An upright tube has to carry a horizontal arm head on its top end, and this piece makes the corner. The tube is 40 × 25 mm with 5 mm walls. Measured from its axis and top, the outboard part beyond 2.4 mm is cut away 22 mm deep, and the inboard wall has two 5.5 mm holes, 6 mm either side of the middle and 11 mm down. The head lies flat across the top and is held by four M5 screws from above, 8.5 and 21.5 mm outboard and 12 mm either side. A solid bar slides inside the tube but stays below the cut. The arm loads the corner with 12 N m outwards. Output is 300 carriages a year, each with one.

Four screws from above would find no metal in a 5 mm tube wall, so a solid block fills the cut-away corner and gives them thread. It is milled from 6061-T6 with its tongue up.

The main body is 40 mm wide like the tube, 22 mm high, and runs from 2.5 to 31.5 mm outboard. That puts 10 mm of metal beyond the outer screws. A 29.6 mm wide tongue reaches inwards to the tube's far wall and fits its 30 mm bore, so the block can't twist.

Two M5 screws through that wall pull the tongue tight. The body stands on the cut's floor, 11 mm below them, so 12 N m gives 12 / 0.011 = 1,090 N, or about 545 N a screw. All six threads are at least 12 mm deep, more than twice their diameter, as suits aluminium.

The model, in FreeCAD:

```python
"""Corner block."""

import FreeCAD as App
import Part
from FreeCAD import Vector

PITCH = {3: 0.5, 4: 0.7, 5: 0.8, 6: 1, 8: 1.25, 10: 1.5}
TUBE_W, TUBE_H, TUBE_WALL, TUBE_PLAY = 40, 25, 5, 0.4
BAR_W = TUBE_W - 2 * TUBE_WALL - TUBE_PLAY
CORNER_X = (2.5, 31.5)
CORNER_H = 22
CORNER_SCREWS = (-6, 6)
HEAD_SCREWS = [(x, y) for x in (8.5, 21.5) for y in (-12, 12)]
UP = Vector(0, 0, 1)
LEFT = Vector(-1, 0, 0)


def slab(x, y, z):
    return Part.makeBox(x[1] - x[0], y[1] - y[0], z[1] - z[0], Vector(x[0], y[0], z[0]))


def bore(shape, d, depth, point, z=UP):
    return shape.cut(Part.makeCylinder(d / 2, depth, point, z * -1))


def tapped(shape, m, depth, point, z=UP):
    """A blind thread, with its tap drill going on below it."""
    shape = bore(shape, m, depth, point, z)
    return bore(shape, m - PITCH[m], depth + 2 * PITCH[m], point, z)


wall = TUBE_WALL - TUBE_H / 2
block = slab(CORNER_X, (-TUBE_W / 2, TUBE_W / 2), (-CORNER_H, 0))
block = block.fuse(slab((wall, CORNER_X[0]), (-BAR_W / 2, BAR_W / 2), (-CORNER_H, 0)))
block = block.removeSplitter()
for x, y in HEAD_SCREWS:
    block = tapped(block, 5, 12, Vector(x, y, 0))
for y in CORNER_SCREWS:
    block = tapped(block, 5, 12.5, Vector(wall, y, -CORNER_H / 2), LEFT)

result = block
Part.show(result)
```
